An idler gear in a robot's wrist turns on a ball bearing 6904 (20 x 37 x 9 mm), and needs a fixed pin to stand on. The pin rises from the floor of an aluminium housing whose wall is at least 11 mm thick there, and it can be held from that side only. The bearing's lower face lies 1.5 mm above the floor, and its inner ring, about 25 mm across, has to be kept from lifting off. The gear meshes on opposite sides, so both tooth forces add up to 2.2 kN sideways at the peak, reversing, 6 mm above the floor. Each arm has two such idlers, which makes 1,200 pins a year. The room is greased for life.

The pin is a short cantilever, and the aluminium round its foot is the weak partner. I make the foot 24 mm across and 9 mm deep, which leaves at least 2 mm of wall below it. The load tips it with 2.2 kN x 10.5 mm about mid-depth, and the pressure at the edge is about 82 MPa. A foot of only 20 mm would bring about 98.

The foot stands 1.5 mm proud and forms the bearing's shoulder. At 24 mm it touches the inner ring alone. It is 0.06 mm oversize for a firm press. The journal is 20.01 mm and ends flush with the ring, and an M5 thread in its end takes the screw and washer that keep the ring on.

It is turned from 42CrMo4 bar, and foot and journal are ground. Bending in the journal is only about 13 MPa.

CAD program (CadQuery, mm):

```python
"""Idler pin."""

import math
import cadquery as cq

TIGHT = 0.01  # bearing journals and seats, k6 and M7
PRESS = 0.03  # the foot is twice this oversize in the housing
DRILL_POINT = math.tan(math.radians(20))
PITCH = 0.8  # M5
IDLER_SEAT, IDLER_RISE = 24, 1.5  # the wrist's idlers carry both tooth forces, so their pins stand on a wide foot

start, edge = -9, 0.3
top = IDLER_RISE + 9

foot = (
    cq.Workplane("XY", origin=(0, 0, start))
    .circle((IDLER_SEAT + 2 * PRESS) / 2)
    .extrude(IDLER_RISE - start)
    .edges("%CIRCLE")
    .chamfer(edge)
)
journal = (
    cq.Workplane("XY")
    .circle((20 + TIGHT) / 2)
    .extrude(top)
    .faces(">Z")
    .edges()
    .chamfer(edge)
)

# Blind thread from the top; the tap drill goes two pitches deeper.
size, depth = 5, 8
r, core = size / 2, (size - PITCH) / 2
drilled = depth + 2 * PITCH
thread = (
    cq.Workplane("XZ", origin=(0, 0, top))
    .polyline([
        (0, 0),
        (r, 0),
        (r, -depth),
        (core, -depth),
        (core, -drilled),
        (0, -drilled - core * DRILL_POINT),
    ])
    .close()
    .revolve(360, (0, 0), (0, 1))
)

result = foot.union(journal).cut(thread)
```
